A robot thumb is swung by a small gearmotor through a worm and a bronze wheel. Please design the worm shaft; it has to hold the thumb when the motor is off.

All positions count from the motor's face.

- Gearhead shaft: 3 mm, flatted to a tongue 0.96 thick, ending at 5.1.
- Thrust ball bearings 3 × 8 × 3.5, 590 N static, at 7.9 to 11.4 and at 21.4 to 24.9.
- Bronze bushes for 3 mm journals: just before the first bearing, and from 24.9 to 27.3.
- Wheel: 30 teeth of module 0.6, right hand, 5 wide, with its middle at 16.4 and its axis 12.5 from the shaft's.

The shaft goes in through a bore of 8.02. The wheel's torque reaches 0.95 N m, either way. Greased, closed in; 200 a year.

The wheel's pitch diameter is 18 mm, so centres of 12.5 mm leave 7 mm for the worm. With one start that gives a lead angle of 4.9 degrees, low enough for greased steel on bronze to hold without power.

A full thread would be 8.2 mm across and wouldn't pass the 8.02 mm bore. I cut its crest down to 7.9 mm. The thread is 8 mm long. The wheel is 19.2 mm across its tips in the middle plane, so its teeth reach past the worm's pitch line over √(19.2² − 18²) = 6.7 mm, and the thread covers that.

Wheel torque pushes the shaft along with 0.95 / 0.009 = 106 N. Collars of 5 mm on both sides of the thread pass that to the bearings, far below their 590 N. Journals of 2.99 mm run in the bushes.

A slot 1 mm wide and 2.3 mm deep takes the motor's tongue loosely, so the gearhead carries torque only. The shaft is turned from 42CrMo4 with its thread chased in the same chucking. The thread is then hardened and polished, since it slides on bronze all its life.

The part in CadQuery (millimetres):

```python
"""Swing worm."""

import math
import cadquery as cq

LEAD_IN = 0.3
BEARING_BORE = 3
BEARING_W = 3.5
JOURNAL_D = BEARING_BORE - 0.01
SHAFT_END = 3
DRIVE_SLOT_L = 2.3
WORM_SLOT_W = 1
MODULE, WORM_D, WORM_L, BACKLASH, PRESSURE_ANGLE = 0.6, 7, 8, 0.04, 20  # the backlash comes off the worm, and as much off the wheel
WORM_LEAD = math.pi * MODULE
WORM_BEARING = 7.9
SWING_REACH = 5
WORM_COLLAR_D = 5
SWING_FACE = WORM_BEARING + BEARING_W + SWING_REACH
END_WALL = 2.4


def turned(profile):
    """A solid of revolution about z through (diameter, z)."""
    return cq.Workplane("YZ").polyline([(d / 2, z) for d, z in profile]).close().revolve(360, (0, 0, 0), (0, 1, 0))


WORM_TIP_D, WORM_ROOT_D = WORM_D + 1.5 * MODULE, WORM_D - 2.5 * MODULE  # a stub thread, which passes the bearing seat


def worm_gap(d):
    """Width of the worm's groove at that diameter."""
    return WORM_LEAD / 2 + BACKLASH + (d - WORM_D) * math.tan(math.radians(PRESSURE_ANGLE))


def worm_profile(middle, reach):
    """(diameter, z) of a worm's blank, from its far end."""
    top, low, high = middle + reach + BEARING_W + END_WALL + LEAD_IN, middle - WORM_L / 2, middle + WORM_L / 2
    return [(JOURNAL_D - 2 * LEAD_IN, top), (JOURNAL_D, top - LEAD_IN), (JOURNAL_D, middle + reach), (WORM_COLLAR_D, middle + reach), (WORM_COLLAR_D, high), (WORM_TIP_D, high), (WORM_TIP_D, low),
            (WORM_COLLAR_D, low), (WORM_COLLAR_D, WORM_BEARING + BEARING_W), (JOURNAL_D, WORM_BEARING + BEARING_W), (JOURNAL_D, SHAFT_END + LEAD_IN), (JOURNAL_D - 2 * LEAD_IN, SHAFT_END)]


middle = SWING_FACE
reach = SWING_REACH

blank, turns = worm_profile(middle, reach), 3
path = cq.Workplane(obj=cq.Wire.makeHelix(WORM_LEAD, WORM_LEAD, WORM_D / 2))
groove = (
    cq.Workplane("XZ")
    .polyline([(d / 2, side * worm_gap(d) / 2) for d, side in ((WORM_ROOT_D, -1), (WORM_TIP_D + 0.3, -1), (WORM_TIP_D + 0.3, 1), (WORM_ROOT_D, 1))])
    .close()
    .sweep(path, isFrenet=True)
)

shaft = turned([(0, blank[0][1]), *blank, (0, SHAFT_END)])
for k in range(-turns, turns):
    shaft = shaft.cut(groove.translate((0, 0, middle + k * WORM_LEAD)))
shaft = shaft.cut(cq.Workplane("XY", origin=(0, 0, SHAFT_END)).box(WORM_COLLAR_D, WORM_SLOT_W, 2 * DRIVE_SLOT_L))

result = shaft
```
